This casing leads air into the first wheel of a fuel cell engine's compressor and collects 160 g/s from its rim, at an estimated 95 °C and 0.9 bar gauge. It closes against a flat back plate, the datum, which has a pilot 111.9 mm across and 2 mm high, an O-ring groove centred on 144 mm and four M5 threads at top, bottom and sides of a 167 mm circle. The wheel's blades reach 72 mm across at 8 mm from the datum and narrow through an 11 mm radius to a 44 mm eye, straight from 19.5 to 26 mm. A 50 mm intake hose ends on the axis 48 mm out; a 38 mm outlet hose starts 82 mm sideways from the axis, 56 mm above it and 26 mm out, to the right as seen from the intake, where the wheel turns clockwise. The deck lies 105 mm below the axis. Plan for 300 a year.

A ring-shaped hollow with a tangential outlet cannot be milled from one side, so I sand cast it in A356 round a core. At 300 a year a pattern pays and a die would not. The mould parts through the middle of the collector and the outlet, which frees both.

- The collector keeps one section all round, 33 × 33 mm with 14 mm corners. A growing spiral would recover more pressure but needs a harder core.
- The face that meets the back plate, pilot bore, diffuser wall, blade shroud and eye are turned after casting, in one chucking. They share one axis, so the shroud can stay 0.4 mm from the blades.
- The diffuser is 6.4 mm wide and slows the air before an 8 mm ring slot leads it into the collector.
- The collector's outer walls are about 4.5 mm.
- Both hose ends are cast on, with beads to hold the hoses; two joints fewer can leak. The outlet's bead is cast, as the mould parts along it. The intake's would lock in the sand, so that end is cast plain and oversize, and its bead is turned.
- Four lugs take the M5 screws outside the seal. Pressure pulls with 0.09 × π × 72² = 1.5 kN, under 400 N a screw.

CAD program (FreeCAD, mm):

```python
"""Low-stage volute. X runs out along the axis from the middle of the motor, so the back plate's face lies at x = 94; Z is up."""

import math
import FreeCAD as App
import Part
from FreeCAD import Vector

X, Y, Z = Vector(1, 0, 0), Vector(0, 1, 0), Vector(0, 0, 1)
ORIGIN = Vector(0, 0, 0)
MOTOR_HALF = 70
SHIELD_T = 10
BACK_PLATE_T = 16
WHEEL_X = MOTOR_HALF + SHIELD_T + BACK_PLATE_T
SCROLL_X = WHEEL_X + 24
SCROLL_R = 56
EYE_X = WHEEL_X + 44
WHEEL_D, EYE_R, INTAKE_D = {-1: 72, 1: 66}, {-1: 22, 1: 17}, {-1: 50, 1: 38}  # -1 is the low stage, drawn here; 1 is the high stage that follows it
VOLUTE_X = WHEEL_X - 2
SPIGOT_L = 24
DRAFT = 1
ROOT_R = 2.5


def oblong(us, vs, r=0):
    return [(us[0], vs[0], r), (us[1], vs[0], r), (us[1], vs[1], r), (us[0], vs[1], r)]


def about(middle, size):
    return middle - size / 2, middle + size / 2


def block(xs, ys, zs, taper):
    """A block that narrows from the first x to the second."""
    inset = abs(xs[1] - xs[0]) * math.tan(math.radians(taper))
    ends = []
    for x, i in ((xs[0], 0), (xs[1], inset)):
        y0, y1, z0, z1 = ys[0] + i, ys[1] - i, zs[0] + i, zs[1] - i
        ends.append(Part.makePolygon([Vector(x, y0, z0), Vector(x, y1, z0), Vector(x, y1, z1), Vector(x, y0, z1), Vector(x, y0, z0)]))
    return Part.makeLoft(ends, True, True)


def spread(height):
    """How much a drafted wall stands out over a height."""
    return height * math.tan(math.radians(DRAFT))


def cast_bosses(points, way, d, length):
    """Bosses that narrow along the way."""
    return [Part.makeCone(d / 2, d / 2 - 2 * spread(length), length, p, way) for p in points]


def turned(profile, at=ORIGIN, way=X):
    """A profile of (radius, height) or (radius, height, corner radius), revolved about the way, which is square to Z."""
    points = [at + Z * p[0] + way * p[1] for p in profile]
    corners = []
    for i, p in enumerate(points):
        radius = profile[i][2] if len(profile[i]) > 2 else 0
        if not radius:
            corners.append([p])
            continue
        back = (points[i - 1] - p).normalize()
        ahead = (points[(i + 1) % len(points)] - p).normalize()
        half = back.getAngle(ahead) / 2
        reach = radius / math.tan(half)
        middle = p + (back + ahead).normalize() * (radius / math.sin(half) - radius)
        corners.append([p + back * reach, middle, p + ahead * reach])
    edges = []
    for i, corner in enumerate(corners):
        if len(corner) == 3:
            edges.append(Part.Arc(*corner).toShape())
        edges.append(Part.LineSegment(corner[-1], corners[(i + 1) % len(corners)][0]).toShape())
    return Part.Face(Part.Wire(edges)).revolve(at, way, 360)


def bead(d, length):
    """The end of a spigot, behind which the hose's clamp sits."""
    return [(d / 2, length - 5), (d / 2 + 0.5, length - 4), (d / 2 - 0.4, length)]


CLEARANCE = {3: 3.4, 4: 4.5, 5: 5.5, 6: 6.6, 8: 9, 10: 11, 12: 13.5}


def bolt_circle(x, d, count, start=0):
    angles = [math.radians(start + 360 * i / count) for i in range(count)]
    return [Vector(x, d / 2 * math.cos(a), d / 2 * math.sin(a)) for a in angles]


VOLUTE_HOLES = bolt_circle(SCROLL_X, 167, 4)
NUT_X = WHEEL_X + 26


def shroud(side, gap):
    """The line of the blade tips from the wheel's rim to its eye."""
    return [(WHEEL_D[side] / 2 + gap, WHEEL_X + 6 + gap), (EYE_R[side] + gap, WHEEL_X + 8 + gap, 11 - gap), (EYE_R[side] + gap, NUT_X - 2)]


SCROLL_OUT, SCROLL_BORE, SCROLL_THROAT, SCROLL_WALL, OUTLET_L = Vector(SCROLL_X, 0, SCROLL_R), 33, 30, 4.5, 80
GATE_PAD, EYE_SHOULDER = Vector(SCROLL_X, 0, -93), EYE_X + 2


def volute_bore(side):
    """What the lathe cuts inside: the pilot, the diffuser's front wall, the shroud and the eye."""
    gap, mouth = shroud(side, 0.4), EYE_R[side] - 0.5
    return [(SCROLL_R, VOLUTE_X), (SCROLL_R, gap[0][1]), *gap, (mouth, EYE_X), (mouth, EYE_X + SPIGOT_L)]


def volute_outside(side):
    """Parted through the middle of the scroll and its outlet."""
    face, r, eye = VOLUTE_X, SCROLL_BORE / 2 + SCROLL_WALL, EYE_X + SPIGOT_L
    neck, hub = INTAKE_D[side] / 2, EYE_R[side] + 6
    tip = [(neck, EYE_SHOULDER), *bead(2 * neck, eye), (0, eye)]
    scroll = turned([(0, face), (SCROLL_R + r - 0.5, face), (SCROLL_R + r + 0.3, SCROLL_X, 60), (SCROLL_R + r - 0.3, SCROLL_X + r, 18), (SCROLL_R - r + 0.3, SCROLL_X + r, 17),
                     (SCROLL_R - r - 0.3, SCROLL_X + 0.5, 3), (hub, SCROLL_X + 0.5, 3), (hub - 0.7, EYE_SHOULDER), *tip])
    outlet = turned([(0, 0), (19, 0), *bead(38, OUTLET_L + SPIGOT_L), (0, OUTLET_L + SPIGOT_L)], SCROLL_OUT, Y * -side)
    volute = scroll.fuse(outlet)
    # the root of the outlet is the only curve that is neither a line nor a circle
    volute = volute.makeFillet(ROOT_R, [e for e in volute.Edges if isinstance(e.Curve, Part.BSplineCurve)])
    volute = volute.multiFuse(cast_bosses(VOLUTE_HOLES + bolt_circle(SCROLL_X, 152, len(VOLUTE_HOLES)), X * -1, 17, SCROLL_X - face)).removeSplitter()
    for end in (SCROLL_X - 11, SCROLL_X + 1.5):
        pad = block((SCROLL_X, end), about(0, 17), (GATE_PAD.z - 1, GATE_PAD.z + (10 if end < SCROLL_X else 4)), 2 * DRAFT)
        volute = volute.fuse(pad).removeSplitter()
    return volute


def volute_room(side):  # a collector of even section
    room = turned(oblong(about(SCROLL_R, SCROLL_BORE), about(SCROLL_X, SCROLL_BORE), 14))
    gap = turned(oblong((SCROLL_R - 10, SCROLL_R - 2), (WHEEL_X, SCROLL_X)))
    throat = Part.makeCylinder(SCROLL_THROAT / 2, OUTLET_L + SPIGOT_L, SCROLL_OUT, Y * -side)
    return room.fuse(gap).fuse(throat).removeSplitter()


side = -1

volute = volute_outside(side)
volute = volute.cut(volute_room(side))
volute = volute.cut(Part.makeCylinder(40 / 2, 2, GATE_PAD, Z * -1))
volute = volute.cut(turned([(0, VOLUTE_X), *volute_bore(side), (0, EYE_X + SPIGOT_L)]))
for p in VOLUTE_HOLES:
    volute = volute.cut(Part.makeCylinder(CLEARANCE[5] / 2, SCROLL_X - VOLUTE_X, p, X * -1))

result = volute.removeSplitter()
Part.show(result)
```
